When a spraying drone is folded, two of its arms end beside a fixed square tube, one on each side. One latch under that tube must catch both and let each go by thumb.

Datum: the tube's underside, z = 0, x outward along the tube.

- Tube: 40 mm wide, flat for 13 mm each side of its centre line, 1.5 mm wall, with 3.3 mm holes at y = ±8 for blind rivets.
- Each arm carries a peg of 7 mm diameter that reaches z = -3. Folded, the pegs stand at x = 0, y = ±54.15. The pod round each peg is flat at z = +0.5. It is 70 mm in diameter, with its axis at x = -15, y = ±74; under one of the two a nozzle's stalk, 30 mm across at its top, hangs on that axis.
- A peg leaves outward at 37° to x, away from the tube. It arrives by the same way.
- Casting tolerance may stop a peg up to 4 mm short.
- Closing must need no hand on the latch.
- Wet, with farm chemicals; bare thumbs touch it.
- Yearly need: 200.

A single leaf can be spring, catch and release at once. I laser-cut it, 16 mm wide, from wider 0.6 mm 301 spring strip, and rivet it across the tube.

Each end turns 53° from the leaf's length to face its peg's path. A lip, 30 mm long and bent down 30°, lets the arriving peg push the leaf down and drop into a window. The window is 12 x 11 mm: 0.2 mm of room behind the peg and 4.8 mm ahead of it, so the peg drops in even when the arm stops 4 mm short. The price is that the folded arm can move by that much.

To free a peg the leaf must go down 3 mm. Over about 41 mm of free length that bends it to 1.5 x 190,000 x 0.6 x 3 / 41² = 305 MPa, low for spring strip. The lips' corners are rounded to 3 mm and the rim brushed to 0.2 mm for the thumb.

The thumb also sets the lips' length. The folded pod reaches 24 mm along its peg's path. A 10 mm lip would end at 21 mm, and only a corner about 3 mm wide would show beside the pod. At 30 mm the lip's end stands 14 mm clear of the pod, and 16 mm below the tube. The nozzle's stalk passes beside the lip with 25 - 15 - 8 = 2 mm to spare.

CAD program (FreeCAD, mm):

```python
"""Arm latch. Its top is at z = 0. A closing arm's peg rides up a lip and drops into the window; a thumb on the lip lets it go."""

import math

import FreeCAD as App
import Part
from FreeCAD import Vector

PIVOT_OUT, PIVOT_ASIDE = 376, 29  # fold axes, from the drone's centre along a tube and to each side of it
SPREAD = 40  # an open arm against the tube that carries it
INNER_FOLD = 103
ARM_LENGTH = 378  # fold axis to rotor axis
LATCH_T, LATCH_W, LATCH_FLAT, LATCH_LIP, LATCH_RAMP, LATCH_BEND_R = 0.6, 16, 11, 30, 30, 3  # a leaf under the tube holds the two folded arms; its lips reach out past their pods
LATCH_WINDOW, LATCH_PLAY = (12, 11), 0.2  # along and across the peg's way, and the room behind the peg: it drops in wherever the casting stops the arm
LATCH_CORNER, LATCH_EDGE = 3, 0.2  # a thumb presses the lips: their corners are cut round, and the leaf's rim is brushed round
LATCH_RIVETS = (-8, 8)
RIVET_HOLE = 3.3
POD_DRAIN_AT = 25
PEG_D = 7


def place(x=0, y=0, z=0, angle=0, axis=Vector(0, 0, 1)):
    return App.Placement(Vector(x, y, z), App.Rotation(axis, angle))


BRANCHES = {s: place(0, s * PIVOT_ASIDE, angle=s * SPREAD) for s in (-1, 1)}  # at the end of the arms' own tube: x along an open arm
FOLDED_PEG = place(angle=90) * place(PIVOT_OUT) * BRANCHES[-1] * place(angle=-INNER_FOLD) * place(ARM_LENGTH + POD_DRAIN_AT)  # a folded arm's peg, seen from the tube that it is latched to
LATCH_REACH = FOLDED_PEG.Base.y
LATCH_OPENS = 180 - SPREAD - INNER_FOLD
LATCH_ENDS = [place(0, s * LATCH_REACH, angle=s * LATCH_OPENS) for s in (-1, 1)]  # on a peg: x the way in which it leaves


def latch_tongue(length, corner=LATCH_CORNER):
    tongue = Part.makeBox(length, LATCH_W, LATCH_T, Vector(0, -LATCH_W / 2, 0))
    corners = [e for e in tongue.Edges if e.BoundBox.ZLength > LATCH_T / 2 and e.CenterOfMass.x > length / 2]
    return tongue.makeFillet(corner, corners)


def latch_window():
    length, width = LATCH_WINDOW
    height = 4 * LATCH_T
    window = Part.makeBox(length, width, height, Vector(-PEG_D / 2 - LATCH_PLAY, -width / 2, -height / 2))
    corners = [e for e in window.Edges if e.BoundBox.ZLength > height / 2]
    return window.makeFillet(PEG_D / 2, corners)


def latch_outline():
    """The leaf lies across the tube, and each end turns toward its peg's way out."""
    r = LATCH_W / 2
    half_turn = math.radians(90 - LATCH_OPENS) / 2
    backs, middles, tongues = [], [], []
    for s, end in zip((-1, 1), LATCH_ENDS):
        backs.append(Vector(-r, s * LATCH_REACH, 0))
        middles.append(Vector(-r * math.cos(half_turn), s * (LATCH_REACH + r * math.sin(half_turn)), 0))
        tongues.append([end.multVec(Vector(x, y, 0)) for x, y in (
            (0, s * r),
            (LATCH_FLAT, s * r),
            (LATCH_FLAT, -s * r),
            (r * math.tan(half_turn), -s * r),
        )])
    front = tongues[0] + tongues[1][::-1]
    edges = [Part.Arc(backs[0], middles[0], front[0]).toShape()]
    edges += [Part.LineSegment(a, b).toShape() for a, b in zip(front, front[1:])]
    edges.append(Part.Arc(front[-1], middles[1], backs[1]).toShape())
    edges.append(Part.LineSegment(backs[1], backs[0]).toShape())
    return Part.Face(Part.Wire(edges))


latch = latch_outline().extrude(Vector(0, 0, -LATCH_T))
holes = [latch_window().transformed(end.toMatrix()) for end in LATCH_ENDS]
holes += [Part.makeCylinder(RIVET_HOLE / 2, 4 * LATCH_T, Vector(0, v, -2 * LATCH_T)) for v in LATCH_RIVETS]
for hole in holes:
    latch = latch.cut(hole)

lips = []
for end in LATCH_ENDS:
    bend = end * place(LATCH_FLAT, 0, -LATCH_T - LATCH_BEND_R)
    section = Part.Face(Part.makePolygon([
        Vector(0, -LATCH_W / 2, LATCH_BEND_R),
        Vector(0, LATCH_W / 2, LATCH_BEND_R),
        Vector(0, LATCH_W / 2, LATCH_BEND_R + LATCH_T),
        Vector(0, -LATCH_W / 2, LATCH_BEND_R + LATCH_T),
        Vector(0, -LATCH_W / 2, LATCH_BEND_R),
    ]))
    curve = section.revolve(Vector(0, 0, 0), Vector(0, 1, 0), LATCH_RAMP)
    lips.append(curve.transformed(bend.toMatrix()))
    ramp = bend * place(angle=LATCH_RAMP, axis=Vector(0, 1, 0)) * place(0, 0, LATCH_BEND_R)
    lips.append(latch_tongue(LATCH_LIP).transformed(ramp.toMatrix()))
latch = latch.multiFuse(lips).removeSplitter()

# the lines across the leaf where a bend starts and ends are smooth, and as long as the leaf is wide
rim = [e for e in latch.Edges if e.Length > 2 * LATCH_T and not e.isClosed() and abs(e.Length - LATCH_W) > 0.001]
latch = latch.makeFillet(LATCH_EDGE, rim)

result = latch
Part.show(result)
```
